This plate, 120 a year, is the body of a pallet lifter's carriage. Behind it, four guide blocks 48 mm wide stand 130 mm either side of the middle, 48.5 and 163.5 mm above its lower edge, with M6 threads on 35 x 35 mm. The left pair sets the carriage's line. Arms 316 mm apart bolt to its sides and carry 40 kg, 225 mm ahead of the blocks. Belt blocks 42 mm wide sit behind, 46 mm to the left: the upper on M8 screws at 163, 183 and 203 mm, the lower on two M5 screws 24 mm apart that slide 20 mm about 110 mm. In an overrun, pads push up to 6,000 N each on the edges above and below the blocks, and a drive 135 mm wide rises 54 mm past the lower edge. A switch flag needs M5 threads 76 mm left, at 71 and 111 mm.

The arms decide the thickness. Their M8 screws and 6 mm dowels enter the plate's edges, and 20 mm leaves 6 mm of metal on each side of an M8 thread. It is 6061, milled from both sides and anodised.

A notch 200 x 60 mm clears the drive by 6 mm even in an overrun. The legs beside it are 58 mm wide, enough for the blocks and for the pads' push.

On the back a rib 5 mm wide and 4 mm high lies against the left blocks and sets the carriage's line. A groove 2 mm deep and 42.2 mm wide keeps both belt blocks upright. The lower block's lock screws run in a stepped slot, which has 33 mm of travel and hides their heads.

The sixteen block screws are sunk 6.5 mm. The arm dowels are only 16 mm apart, because they must fit between two of those screws. There is also a small window at the upper right.

The part in CadQuery (millimetres):

```python
"""Carriage plate, lying on its back: x to the right from the middle, y from the lower edge to the upper, z from the back to the front."""

import cadquery as cq

PITCH = {3: 0.5, 4: 0.7, 5: 0.8, 6: 1, 8: 1.25}
CORE = {3: 2.5, 4: 3.3, 5: 4.2, 6: 5, 8: 6.8}
CLEAR = {3: 3.4, 4: 4.5, 5: 5.5, 6: 6.6, 8: 9}
SINK = {5: (9.5, 5.5), 6: (11, 6.5), 8: (14, 8.5)}
DOWEL_DEEP = 12
DOWEL_PRESS = 5.97
DOWEL_DRILL = 5.8
LEAD_IN = 0.5
COLUMN_Y = 130
BLOCK_W = 48
BLOCK_HOLES = [(x, y) for x in (-17.5, 17.5) for y in (-17.5, 17.5)]
RIB_W, RIB_H = 5, 4  # the left pair of guide blocks lies against this rib
CARRIAGE_W, CARRIAGE_H, CARRIAGE_T = 316, 213, 20
NOTCH_W, NOTCH_H, NOTCH_R = 200, 60, 12
BLOCK_ROWS = (48.5, 163.5)
CARRIAGE_SCREWS = [(s * COLUMN_Y + x, row + y) for s in (-1, 1) for row in BLOCK_ROWS for x, y in BLOCK_HOLES]
ANCHOR_Y, ANCHOR_ROWS = -46, (163, 183, 203)
SLOT_AT, SLOT_L, SLOT_W = 112, 66, 9
SLOT_SINK = 9  # the lock screws' heads lie in the slot, on a step
GUIDE_DEEP, GUIDE_PLAY = 2, 0.2  # a groove in the plate's back keeps both belt blocks upright
SIGHT_AT, SIGHT_W, SIGHT_H, SIGHT_R = (69, 159), 20, 31, 7
FLAG_SCREWS = [(-76, 71), (-76, 111)]
BELT_BLOCK_W = 42
ARM_SCREWS, ARM_DOWELS = [(10, 10), (10, 80)], [(10, 39), (10, 55)]


def drilled(size, thread):
    """Depth of the core hole under a blind thread."""
    return thread + 3 * PITCH[size]


ARM_THREAD = 20
RIB_Y, GUIDE_W, SLOT_RUN = BLOCK_W / 2 - COLUMN_Y, BELT_BLOCK_W + GUIDE_PLAY, SLOT_L - SLOT_W

notch = (
    cq.Workplane("XY")
    .box(NOTCH_W, NOTCH_H, CARRIAGE_T, centered=(True, False, False))
    .edges("|Z and >Y")
    .fillet(NOTCH_R)
)
sight = (
    cq.Workplane("XY")
    .box(SIGHT_W, SIGHT_H, CARRIAGE_T, centered=(True, True, False))
    .edges("|Z")
    .fillet(SIGHT_R)
    .translate((*SIGHT_AT, 0))
)
groove = cq.Workplane("XY", origin=(ANCHOR_Y, 0, 0)).box(GUIDE_W, CARRIAGE_H, GUIDE_DEEP, centered=(True, False, False))
rib = cq.Workplane("XY", origin=(RIB_Y, 0, -RIB_H)).box(RIB_W, CARRIAGE_H, RIB_H, centered=False)

front = cq.Workplane("XY", origin=(0, 0, CARRIAGE_T))
plate = (
    cq.Workplane("XY")
    .box(CARRIAGE_W, CARRIAGE_H, CARRIAGE_T, centered=(True, False, False))
    .cut(notch)
    .cut(sight)
    .cut(groove)
    .union(rib)
    .copyWorkplane(front)
    .pushPoints([(ANCHOR_Y, SLOT_AT)])
    .slot2D(SLOT_RUN + CLEAR[5], CLEAR[5], 90)
    .cutThruAll()
    .pushPoints([(ANCHOR_Y, SLOT_AT)])
    .slot2D(SLOT_L, SLOT_W, 90)
    .cutBlind(-SLOT_SINK)
    .pushPoints(CARRIAGE_SCREWS)
    .cboreHole(CLEAR[6], *SINK[6])
    .pushPoints([(ANCHOR_Y, row) for row in ANCHOR_ROWS])
    .cboreHole(CLEAR[8], *SINK[8])
    .pushPoints(FLAG_SCREWS)
    .hole(5)
)

for s in (-1, 1):
    side = cq.Workplane(cq.Plane(origin=(s * CARRIAGE_W / 2, 0, 0), xDir=(0, s, 0), normal=(s, 0, 0)))
    screws = [(s * y, z) for z, y in ARM_SCREWS]
    dowels = [(s * y, z) for z, y in ARM_DOWELS]
    plate = (
        plate.copyWorkplane(side)
        .pushPoints(screws)
        .hole(8, ARM_THREAD)
        .pushPoints(screws)
        .hole(CORE[8], drilled(8, ARM_THREAD))
        .pushPoints(dowels)
        .cskHole(DOWEL_PRESS, DOWEL_PRESS + 2 * LEAD_IN, 90, DOWEL_DEEP)
        .pushPoints(dowels)
        .hole(DOWEL_DRILL, DOWEL_DEEP + 1)
    )

result = plate
```
